A servo hangs partly below the underside of a small aircraft's wing and needs a removable cover against rain and the airstream at 20 m/s. From the servo's centre (x along the chord, y outboard, z up) its case fills x ±11.5, y −6 to 19 and reaches down to z −8, while its arm swings just outboard of y 20 and must stay free. The cover lies in a recess spanning x ±29.5 and y −24.5 to 8.5 with its floor at z 1, where two posts with Ø1.7 holes stand at x ±13, y −16; 300 a year, one pattern for both wings. The bay round the servo is open over x ±20 and y −22 to 27. Along y 0 the wing's underside rises from about z 0 at the recess's front edge to z 3 at its rear, so only the front of the recess has a wall. The servo's plug, which is not sealed, sits inboard of the case and reaches to y −15.5, above z 1.5.

I give the cover a flat flange and a close-fitting bulge, because anything larger only adds drag. The flange is 58 × 32 mm and 2 mm thick, which leaves 0.5 mm round it in the recess. Two Ø2.5 holes line up with the posts.

The bulge clears the case by 0.5 mm at the sides and 0.4 mm below, and ends at z −9.8. Its lower edges are rounded to 2 mm. The outboard end stays open, since the servo's shaft leaves there and the arm turns just beyond; rain can reach the case through it, so the servo itself must be sealed. Nor does the flange shut the bay: it ends at y 8, which leaves 6 mm open on each side of the bulge from there outboard, and its rear edge stands about 2 mm off the rising underside. The cover alone therefore doesn't keep rain from the plug, so I have the plug's joint and the lead's entry sealed with neutral-cure silicone before the servo goes into its bay. The bead stays above z 1, so that the flange still seats; it peels off for service and is renewed whenever the plug has been pulled.

Sintered PA12 gives the 1.4 mm floor and 2 mm walls without a mould. The shape is symmetrical about x 0, so the right wing takes the same piece turned half round.

The model, in build123d:

```python
"""Servo cover. The bay stays open outboard and behind it, so the servo's plug is sealed with silicone."""

from functools import cache
from build123d import *

Z = Vector(0, 0, 1)
CUT = Mode.SUBTRACT
SERVO_COVER_SCREWS = ((-13, -16), (13, -16))
CLEAR = {2: 2.4, 2.2: 2.5, 2.5: 2.9, 2.9: 3.3, 3: 3.4, 4: 4.5}


def corners(x0, x1, y0, y1):
    return [(x0, y0), (x1, y0), (x1, y1), (x0, y1)]


def plan(points, radius=0.0, plane=Plane.XY):
    """A polygon with rounded corners, as a sketch on a plane."""
    turn = sum(a[0] * b[1] - b[0] * a[1] for a, b in zip(points, [*points[1:], points[0]]))
    with BuildSketch(plane) as sketch:
        Polygon(*(points if turn > 0 else points[::-1]), align=None)
        if radius:
            fillet(sketch.vertices(), radius)
    return sketch.sketch


def block(x0, x1, y0, y1, z0, z1, mode=Mode.ADD):
    add(Solid.make_box(x1 - x0, y1 - y0, z1 - z0, Plane((x0, y0, z0))), mode=mode)


def pin(at, along, d, length):
    return Solid.make_cylinder(d / 2, length, Plane(at, z_dir=along))


def bore(at, along, d, depth):
    add(pin(at, along, d, depth), mode=CUT)


@cache
def make_servo_cover():
    with BuildPart() as cover:
        extrude(plan(corners(-29, 29, -24, 8), 10, Plane.XY.offset(1)), -2)
        extrude(plan(corners(-14, 14, -8.5, 19), 2.5, Plane.XY.offset(1)), -10.8)
        fillet(cover.faces().sort_by(Axis.Z)[0].edges(), 2)
        block(-12, 12, -6.5, 20, -8.4, 1, CUT)
        for x, y in SERVO_COVER_SCREWS:
            bore((x, y, -1), Z, CLEAR[2.2], 2)
    return cover.part


result = make_servo_cover()
```
